Two of these hold the graphite electrodes of a small stimulation bath and pass current into them; 100 are needed a year. Take the electrode's centre as datum, on the circuit board's top face, x outward.

- The electrode is a sawn plate, 3 mm thick in x and 10 mm wide. Its inner face must lie at x = -1.5, since it sets the field.
- The plate has a head 17 mm wide, with shoulders 30.7 mm above its foot. The foot must hang 25.7 mm below the board's face.
- A bare gold land on the board, from x = -3.5 to 8 and y = -9 to 9, feeds the part with pulses of up to 0.33 A.
- M2 threads for holding it down lie below the board at x = 5, y = ±4.5.
- The plate is drawn out by hand for cleaning, yet needs 1.5 to 3 N of contact force.
- Salty splashes, and wiping with 70% ethanol.

The height follows from the plate: shoulders at 30.7 mm and a foot 25.7 mm below the board leave 5 mm. So the clamp's top face sets the depth, and no adjustment is needed.

It is milled from 316 stainless bar, which conducts well enough for 0.33 A and stands salt and ethanol. The block is 11 x 17 mm and stays within the gold land.

The slot is 3.5 mm wide, to take a sawn plate, and is shifted outward by 0.25 mm. That puts its inner jaw exactly at x = -1.5. An M3 hole comes in from the outer side at mid-height for a ball plunger, which presses the plate on that jaw, for position and contact, and still lets it slide out by hand. The hole leaves 1 mm of steel above and below.

Two 2.4 mm holes pass the M2 screws, on the outer side, clear of the plate's head. The slot's round ends leave 1.5 mm of steel.

The model, in FreeCAD:

```python
"""Electrode clamp."""

import FreeCAD as App
import Part
from FreeCAD import Vector

EDGE = 0.3  # chamfers and lead-ins
PLATE_T = 3
PLATE_W = 10
CLAMP_IN, CLAMP_OUT, CLAMP_L, CLAMP_H, CLAMP_R = 3.5, 7.5, 17, 5, 2
JAW_L, JAW_W = PLATE_W + 0.5, PLATE_T + 0.5  # room for a sawn plate
JAW_X = (JAW_W - PLATE_T) / 2  # the inner jaw sets the plate's face, and passes the current into it
SET_D = 3
SCREW_HOLE = 2.4
SCREW_X, SCREW_Y = 5, 4.5

clamp = Part.makeBox(CLAMP_IN + CLAMP_OUT, CLAMP_L, CLAMP_H, Vector(-CLAMP_IN, -CLAMP_L / 2, 0))
clamp = clamp.makeFillet(CLAMP_R, [e for e in clamp.Edges if e.BoundBox.ZLength > CLAMP_H / 2])

r, y = JAW_W / 2, JAW_L / 2
p1 = Vector(JAW_X + r, -y, 0)
p2 = Vector(JAW_X + r, y, 0)
p3 = Vector(JAW_X - r, y, 0)
p4 = Vector(JAW_X - r, -y, 0)
slot = Part.Wire([
    Part.LineSegment(p1, p2).toShape(),
    Part.Arc(p2, Vector(JAW_X, y + r, 0), p3).toShape(),
    Part.LineSegment(p3, p4).toShape(),
    Part.Arc(p4, Vector(JAW_X, -y - r, 0), p1).toShape(),
])
clamp = clamp.cut(Part.Face(slot).extrude(Vector(0, 0, CLAMP_H)))
clamp = clamp.makeChamfer(EDGE, [e for e in clamp.Edges if e.CenterOfMass.z > CLAMP_H - 0.01])

for screw_y in (-SCREW_Y, SCREW_Y):
    clamp = clamp.cut(Part.makeCylinder(SCREW_HOLE / 2, CLAMP_H + 2, Vector(SCREW_X, screw_y, -1)))
clamp = clamp.cut(Part.makeCylinder(SET_D / 2, CLAMP_OUT + 1, Vector(0, 0, CLAMP_H / 2), Vector(1, 0, 0)))

result = clamp
Part.show(result)
```
